- Function: carries a swivel castor behind the frame of a 70 kg cart.
- Datum: floor z = 0, x forward; the leg's inner face lies on the frame tube.
- Frame: a 25.4 mm square upright, its middle at x = -60. M8 screws come through it from inside at z = 120 and 180. A weld surrounds its foot at z = 90 and must be cleared by 10 mm.
- Castor: M12 stem, 20 mm long, vertical at x = -232, 19 mm out from the upright's face. Its top plate is at z = 104. The tread touches the floor 32 mm off the stem's axis.
- The rear cover has a slot 46 mm wide for the leg, centred on the stem and open below, with its top at z = 203.
- Load: 350 N up at the castor, half the cart's weight.
- Wet floors; feet and shins touch the outer end.
- Two a cart, 300 a year; one shape for both sides is welcome.

The stem thread, the screw threads and the slot in the cover all suit one solid piece, so I mill the leg from 38.1 mm 6061-T6 plate. That thickness passes the 46 mm slot with about 4 mm each side.

The side view is 216 mm long and 94 mm high, from z = 104, which is 14 mm above the foot of the upright. The top slopes down toward the castor, where bending is low, and the corners have a 10 mm radius. That rounds the side view only, and alone would leave the edges along both side faces sharp, where feet and shins touch them at the outer end. So these edges have a 2 mm radius all round the outline, which still leaves a flat 34 mm wide over the castor.

With the castor trailing backward, the lever to the screws is 172 + 32 = 204 mm. The moment is 350 × 0.204 = 71 N m, or 1.2 kN on each M8 over their 60 mm spacing. Their threads run right through the leg, so the same piece fits either side.

A 52 × 56 mm window takes out weight. The strips left, 18 and 20 mm high, see about 3 MPa. The M12 thread is 23 mm deep for the 20 mm stem.

The part in CadQuery (millimetres):

```python
"""Leg."""

import math
import cadquery as cq

TUBE = 25.4
UPRIGHT_X = (-60, 95)
LEG_W, LEG_X, LEG_LOW, LEG_TIP, LEG_TOP, LEG_ROOT = 38.1, -260, 104, 146, 198, -160
LEG_BOLTS = (120, 180)  # z; the leg stands clear above the weld at the upright's foot
CASTOR_X = -232
CASTOR_STEM = 20
PITCH = {2.5: 0.45, 3: 0.5, 4: 0.7, 5: 0.8, 6: 1, 8: 1.25, 10: 1.5, 12: 1.75}


def tan(angle):
    return math.tan(math.radians(angle))


def tapped(at, size, length):
    """A tapped hole; a blind one is drilled three pitches deeper than its thread."""
    mouth = size / 2
    r = round(size - PITCH[size] + 0.001, 2 if size < 3 else 1) / 2
    depth = length + 3 * PITCH[size]
    return (
        cq.Workplane("XY", origin=at)
        .polyline([(0, -0.5), (mouth, -0.5), (mouth, length), (r, length), (r, depth), (0, depth + r / tan(59))])
        .close()
        .revolve(360, (0, 0), (0, 1))
    )


def leg_outline():
    """A rear leg's side. The piece lies flat: the cart's x and z are x and y here, and its width runs along z."""
    x = UPRIGHT_X[0] + TUBE / 2 + 3
    return [(x, LEG_LOW), (x, LEG_TOP), (LEG_ROOT, LEG_TOP), (LEG_X, LEG_TIP), (LEG_X, LEG_LOW)]


LEG_WINDOW = (-110, 152, 52, 56, 10)  # lightening, inside the cabinet: x, z, length, height, radius
LEG_EDGE = 2  # radius round both side faces, for feet and shins

window = (
    cq.Workplane("XY")
    .center(*LEG_WINDOW[:2])
    .rect(*LEG_WINDOW[2:4])
    .extrude(LEG_W)
    .edges("|Z")
    .fillet(LEG_WINDOW[4])
)

leg = (
    cq.Workplane("XY")
    .polyline(leg_outline())
    .close()
    .extrude(LEG_W)
    .edges("|Z")
    .fillet(LEG_WINDOW[4])
    .faces("|Z")
    .edges()
    .fillet(LEG_EDGE)
    .cut(window)
    .faces(">Z")
    .workplane(origin=(0, 0, LEG_W))
    .pushPoints([(UPRIGHT_X[0], z) for z in LEG_BOLTS])
    .hole(8)
    .cut(tapped((CASTOR_X, LEG_LOW, LEG_W / 2), 12, CASTOR_STEM + 3))
)

result = leg
```
